This is the fixed foot of a foundry robot (400 a year, wet with die spray), and it passes 30 kNm of overturning moment and 12.6 kNm of swing torque to eight M24 bolts on an 800 mm circle, at 37.5 and 52.5 degrees in each quadrant, and two 20 mm dowels on that circle at 45 and 225 degrees. Measured from the foot plane and the swing axis, the reducer lands 200 mm up, with a 180 mm spigot and twelve M16 screws from below on a 280 mm circle, and a stop fork with a foot of about 81 × 221 mm sits 318 mm out to the left, 113 mm up, and takes a blow of 100 kN about 290 mm up. A 48 mm cable bundle enters at the rear through a 460 × 144 mm connector panel, lies in a loop on a 500 mm tray under the reducer, and rises through a 110 mm sleeve on the axis. Three guard posts with 12 mm shanks stand 122 mm up on a 510 mm circle, at 30, 150 and 270 degrees, and the reducer's oil drains down through an M16 × 1.5 hose tail, 77 mm from the axis at 225 degrees.

Cables have to lie inside the part that carries the load, so the base is a hollow shell, and ductile iron sand cast round cores gives that in one piece. Most walls are 17 to 20 mm.

A round neck carries the reducer. At about 390 mm outside and 345 mm inside, 30 kNm gives 30 × 10⁶ / 2.26 × 10⁶ = 13 MPa, so stiffness rules. Six 16 mm ribs stand in the plinth, one of them under the stop fork.

The rear box has an opening on top for access, with a milled face for a lid. Its back wall leans 12 degrees, so the connectors face slightly down. A rounded sill leads the cables from the box to the loop, and three bosses hold the tray.

The bolt heads seat 88 mm up, which makes the bolts long and springy. One dowel goes into a reamed hole and the other into a slot that points at the first, so a small error in their distance doesn't jam the foot. Machined faces carry 3 mm of stock.

CAD program (CadQuery, mm):

```python
"""Base."""

import math
import cadquery as cq

STOCK = 3  # on cast faces that are machined
LEAD = 0.8  # lead-in chamfer of seats
PILOT_PLAY = 0.1  # on the diameter of spigots
GASKET_GAP = 0.8


def cos(degrees):
    return math.cos(math.radians(degrees))


def sin(degrees):
    return math.sin(math.radians(degrees))


def plan(z):
    return cq.Plane((0, 0, z), (1, 0, 0), (0, 0, 1))


def side(y):
    """Sketch plane with x and z; it looks to the right side."""
    return cq.Plane((0, y, 0), (1, 0, 0), (0, -1, 0))


def ring(radius, angles):
    """Points round the z axis, at the given angles."""
    return [(radius * cos(a), radius * sin(a)) for a in angles]


def round_frame(width, height, columns, rows):
    """Evenly spaced points round a rectangle."""
    return [(width * (i / (columns - 1) - 0.5), height * (k / (rows - 1) - 0.5)) for i in range(columns) for k in range(rows) if i in (0, columns - 1) or k in (0, rows - 1)]


def bends(corners):
    """Start, middle and end of the round at each corner (u, v, radius) of an outline."""
    points, out = [cq.Vector(c[0], c[1], 0) for c in corners], []
    for k, (corner, p) in enumerate(zip(corners, points)):
        a, b = (points[k - 1] - p).normalized(), (points[(k + 1) % len(points)] - p).normalized()
        radius, half = corner[2] if len(corner) > 2 else 0, a.getAngle(b) / 2
        reach = radius / math.tan(half)
        middle = p + (a + b).normalized() * (radius / math.sin(half) - radius)
        out.append([(v.x, v.y) for v in (p + a * reach, middle, p + b * reach)])
    return out


def outline(corners, plane="XY"):
    """A closed outline from its corners."""
    rounds = bends(corners)
    path = cq.Workplane(plane).moveTo(*rounds[-1][2])
    for start, middle, stop in rounds:
        path = path.lineTo(*start)
        if start != stop:
            path = path.threePointArc(middle, stop)
    return path.close()


def slab(shape, plane, low, thickness):
    """A plate (width, height, corner radius) that starts at the height low over a plane."""
    width, height, radius = shape
    sketch = cq.Sketch().rect(width, height).vertices().fillet(radius)
    return cq.Workplane(plane).workplane(offset=low).placeSketch(sketch).extrude(thickness)


def upright(corners, width):
    """An outline in x and z, extruded evenly to both sides of the middle."""
    return outline(corners, side(width / 2)).extrude(width)


def turned(profile):
    """A revolve of corners (radius, height, round) about the z axis."""
    return outline(profile, "XZ").revolve(360, (0, 0, 0), (0, 1, 0))


def around(body, angles):
    """Copies of a body, turned about the z axis."""
    return cq.Workplane().newObject([body.rotate((0, 0, 0), (0, 0, 1), a).val() for a in angles])


PITCH = {6: 1, 12: 1.75, 16: 2}
TAP_DRILL = {6: 5, 12: 10.2, 16: 14}
PLUG_PITCH, PLUG_LENGTH = 1.5, 10


def flat(z, spots, d, depth):
    """Round bodies with flat ends; a negative depth goes down."""
    return cq.Workplane(plan(z)).pushPoints(spots).circle(d / 2).extrude(depth)


def holes(plane, spots, d, depth, tap=0, tap_depth=0):
    """Drilled holes; depth is that of their full diameter, and goes against the plane's normal if negative."""
    thread = [(tap / 2, 0), (tap / 2, tap_depth), (d / 2, tap_depth)] if tap else [(d / 2, 0)]
    point = math.copysign(0.3 * d, depth)
    drill = turned([(0, 0), *thread, (d / 2, depth), (0, depth + point)]).val()
    return cq.Workplane(plane).pushPoints(spots).eachpoint(lambda place: drill.moved(place), True)


def threads(plane, spots, size, depth, drilled=0):
    drilled = drilled or depth + math.copysign(3 * PITCH[size], depth)
    return holes(plane, spots, TAP_DRILL[size], drilled, size, depth)


SLOT_PLAY = 0.04  # of a pin across its slot
CLIP_BAND = 2.5
SPIGOT = 5
PLINTH_HALF = [(-392, -272, 40), (-245, -372, 200), (243, -372, 190), (386, -240, 190)]
PLINTH = PLINTH_HALF + [(u, -v, radius) for u, v, radius in reversed(PLINTH_HALF)]
PLINTH_HEIGHT, BASE_WALL, BASE_TOP = 100, 17, 200
NECK = [(0, 90), (335, 90), (335, 98), (250, 122, 60), (196, 150, 30), (188, BASE_TOP + STOCK, 2), (0, BASE_TOP + STOCK)]
NECK_ROOM = [(0, 70), (320, 70), (320, 82), (240, 104, 60), (176, 136, 20), (170, 170, 8), (0, 170)]
REAR_BOX = [(-655, 8, 20), (-352, 8, 20), (-352, 105, 60), (-392, 195, 30), (-695, 195, 20)]
REAR_BOX_WIDTH = 570
REAR_SLOPE = math.degrees(math.atan2(REAR_BOX[0][0] - REAR_BOX[-1][0], REAR_BOX[-1][1] - REAR_BOX[0][1]))
REAR_OUT = cq.Vector(-cos(REAR_SLOPE), 0, -sin(REAR_SLOPE))
REAR_WALL = cq.Vector((REAR_BOX[0][0] + REAR_BOX[-1][0]) / 2, 0, 101.5)
REAR_FACE = cq.Plane(REAR_WALL + REAR_OUT * 2, (0, 1, 0), REAR_OUT)  # a milled pad
LID_FACE = cq.Plane((-542, 0, REAR_BOX[-1][1] + 3), (1, 0, 0), (0, 0, 1))
LID, LID_OPENING, LID_SHEET = (250, 500, 20), (190, 440, 20), 6
PANEL, PANEL_OPENING, PANEL_SHEET = (460, 144, 10), (400, 96, 15), 6
ANCHOR_CIRCLE, ANCHOR_SEAT = 800, 88  # eight M24 at 37.5 and 52.5 degrees
ANCHOR_CORNERS = (45, 135, 225, 315)
ANCHORS = ring(ANCHOR_CIRCLE / 2, [q + a for q in (0, 90, 180, 270) for a in (37.5, 52.5)])
BASE_DOWELS = ring(ANCHOR_CIRCLE / 2, ANCHOR_CORNERS[::2])  # the base takes one in a hole and one in a slot
DOWEL_D, DOWEL_DEPTH = 20, 21
BOX_FLOOR_Z, PLINTH_ROOM_Z = REAR_BOX[0][1] + BASE_WALL, PLINTH_HEIGHT - BASE_WALL - 2
CABLE_WAY, CABLE_WAY_WIDTH = [(-400, BOX_FLOOR_Z), (-386, BOX_FLOOR_Z, 25), (-366, 15), (-330, 15), (-330, PLINTH_ROOM_Z), (-400, PLINTH_ROOM_Z)], 200
TRAY_Z = 10
TRAY_SHEET = 3
TRAY_BOSS_D = 20
TRAY_RADIUS, TRAY_ANGLES = 235, (0, 120, 240)
REDUCER_SPIGOT = 180
CARRIER_1_SCREWS = ring(140, range(15, 360, 30))
DRAIN_THREAD = 16
GUARD_D = 530
GUARD_SHEET = 3
POST_Z, POST_ANGLES = 122, (30, 150, 270)
POST_RADIUS = GUARD_D / 2 - GUARD_SHEET - 7
STOP_RADIUS, STOP_ANGLE = 318, 90
STOP_PAD = cq.Plane((0, STOP_RADIUS, PLINTH_HEIGHT + 13), (0, 1, 0), (0, 0, 1))
STOP_FORK = (76, 216)
STOP_FLOOR = 18
STOP_PAD_DEPTH = 52

# the room under the plinth and neck, less the columns, recess floors and ribs that stand in it
room = (
    outline(PLINTH)
    .offset2D(-(BASE_WALL + 3))
    .extrude(PLINTH_ROOM_Z + 10)
    .faces(">Z").edges().fillet(10)
    .translate((0, 0, -10))
    .union(turned(NECK_ROOM))
)
recess_floor = slab((184, 284, 42), plan(ANCHOR_SEAT + STOCK - BASE_WALL), 0, 20).translate((430, 0, 0))
rib = upright([(185, 150), (185, 60, 20), (340, 8), (420, 8), (420, 150)], 16)
room = (
    room
    .cut(flat(-STOCK - 10, ANCHORS, 64, PLINTH_HEIGHT + STOCK + 10))
    .cut(flat(-STOCK - 10, BASE_DOWELS, 64, PLINTH_HEIGHT + STOCK + 10))
    .cut(around(recess_floor, ANCHOR_CORNERS))
    .cut(around(rib, (0, 60, STOP_ANGLE, 120, 240, 300)))
    .cut(slab((*STOP_FORK, 8), STOP_PAD, -STOP_PAD_DEPTH, STOP_PAD_DEPTH))
)

rear_box = upright(REAR_BOX, REAR_BOX_WIDTH).faces("<Y or >Y").edges().fillet(16)
rear_room = (
    cq.Workplane(side(REAR_BOX_WIDTH / 2 - BASE_WALL))
    .polyline([corner[:2] for corner in REAR_BOX]).close()
    .offset2D(-BASE_WALL)
    .extrude(REAR_BOX_WIDTH - 2 * BASE_WALL)
    .edges("|Y").fillet(8)
    .faces("<Y or >Y").edges().fillet(6)
)

# a cast boss with draft
tray_boss = turned([
    (0, TRAY_Z),
    (TRAY_BOSS_D / 2 + STOCK / 16, TRAY_Z),
    (TRAY_BOSS_D / 2 + 50 / 16, TRAY_Z - STOCK + 50),
    (0, TRAY_Z - STOCK + 50),
]).translate((TRAY_RADIUS, 0, 0))

anchor_recess = slab((160, 260, 30), plan(ANCHOR_SEAT + STOCK), 0, 20).translate((430, 0, 0))
base = (
    outline(PLINTH)
    .extrude(PLINTH_HEIGHT)
    .faces(">Z").edges().fillet(22)
    .cut(around(anchor_recess, ANCHOR_CORNERS))
    .union(turned(NECK))
    .union(rear_box)
    .union(slab(LID, LID_FACE, -10, 10))
    .union(slab(PANEL, REAR_FACE, -10, 10))
    .union(slab((*STOP_FORK, 8), STOP_PAD, -40, 40))
    .cut(room)
    .cut(rear_room)
    .cut(slab(LID_OPENING, LID_FACE, -30, 40))
    .cut(slab(PANEL_OPENING, REAR_FACE, -27, 35))
    .cut(upright(CABLE_WAY, CABLE_WAY_WIDTH))
    .union(around(tray_boss, TRAY_ANGLES))
)

# reducer face, carrier pilot and sleeve seat
pilot_r, pilot_z = (REDUCER_SPIGOT + PILOT_PLAY) / 2, BASE_TOP - SPIGOT - 1
reducer_seat = turned([
    (0, pilot_z - 28),
    (55, pilot_z - 28),
    (55, pilot_z - LEAD),
    (55 + LEAD, pilot_z),
    (pilot_r, pilot_z),
    (pilot_r, BASE_TOP - LEAD),
    (pilot_r + LEAD, BASE_TOP),
    (192, BASE_TOP),
    (192, BASE_TOP + STOCK + 1),
    (0, BASE_TOP + STOCK + 1),
])
dowel_slot = (
    cq.Workplane()
    .center(ANCHOR_CIRCLE / 2, 0)
    .slot2D(DOWEL_D + SLOT_PLAY + 2 * 2, DOWEL_D + SLOT_PLAY)
    .extrude(DOWEL_DEPTH)
    .rotate((0, 0, 0), (0, 0, 1), ANCHOR_CORNERS[2])
)
base = (
    base
    .cut(reducer_seat)
    .cut(slab((STOP_FORK[0] + 12, STOP_FORK[1] + 12, 10), STOP_PAD, 0, 8))
    .cut(dowel_slot)
)

lid_thread = 16 - LID_SHEET - GASKET_GAP + 2 * PITCH[6]
panel_thread = 16 - PANEL_SHEET - GASKET_GAP + 2 * PITCH[6]
stop_thread = 50 - (STOP_FLOOR - 2) + 2 * PITCH[16]
plinth_side = side(PLINTH[1][1])
posts = ring(POST_RADIUS, POST_ANGLES)

result = (
    base
    # anchor bolts
    .cut(flat(ANCHOR_SEAT, ANCHORS, 48, 16))
    .cut(flat(ANCHOR_SEAT, ANCHORS, 26, -ANCHOR_SEAT - 1))
    # carrier screws, from below
    .cut(flat(BASE_TOP - 34, CARRIER_1_SCREWS, 26, 6))
    .cut(flat(BASE_TOP - 28, CARRIER_1_SCREWS, 17.5, 29))
    # lid and panel screws
    .cut(threads(LID_FACE, round_frame(220, 468, 4, 7), 6, -lid_thread))
    .cut(threads(REAR_FACE, round_frame(432, 120, 7, 3), 6, -panel_thread))
    # stop fork screws, outside the dowels, where a key reaches them
    .cut(threads(STOP_PAD, [(0, -88), (0, 88)], 16, -stop_thread))
    .cut(holes(STOP_PAD, [(0, -34), (0, 34)], 16, -22))
    # base dowel
    .cut(holes(plan(0), BASE_DOWELS[:1], DOWEL_D, DOWEL_DEPTH))
    # cable clamp screw
    .cut(threads(plan(BOX_FLOOR_Z), [(-475, -32)], 6, -(12 - CLIP_BAND + 2 * PITCH[6]), -20))
    # tray screws
    .cut(threads(plan(TRAY_Z), ring(TRAY_RADIUS, TRAY_ANGLES), 6, 16 - TRAY_SHEET + 2 * PITCH[6]))
    # drain
    .cut(holes(plan(NECK_ROOM[-1][1]), ring(77, [225]), DRAIN_THREAD - PLUG_PITCH, 24 + 5, DRAIN_THREAD, PLUG_LENGTH + 4))
    # plinth plug and gauge seat
    .cut(threads(plinth_side, [(0, 71)], 12, -16))
    .cut(holes(plinth_side, [(14, 30)], 6, -10))
    # guard posts
    .cut(flat(POST_Z + 8, posts, 20, -8))
    .cut(holes(plan(POST_Z), posts, 12, -26))
)
```
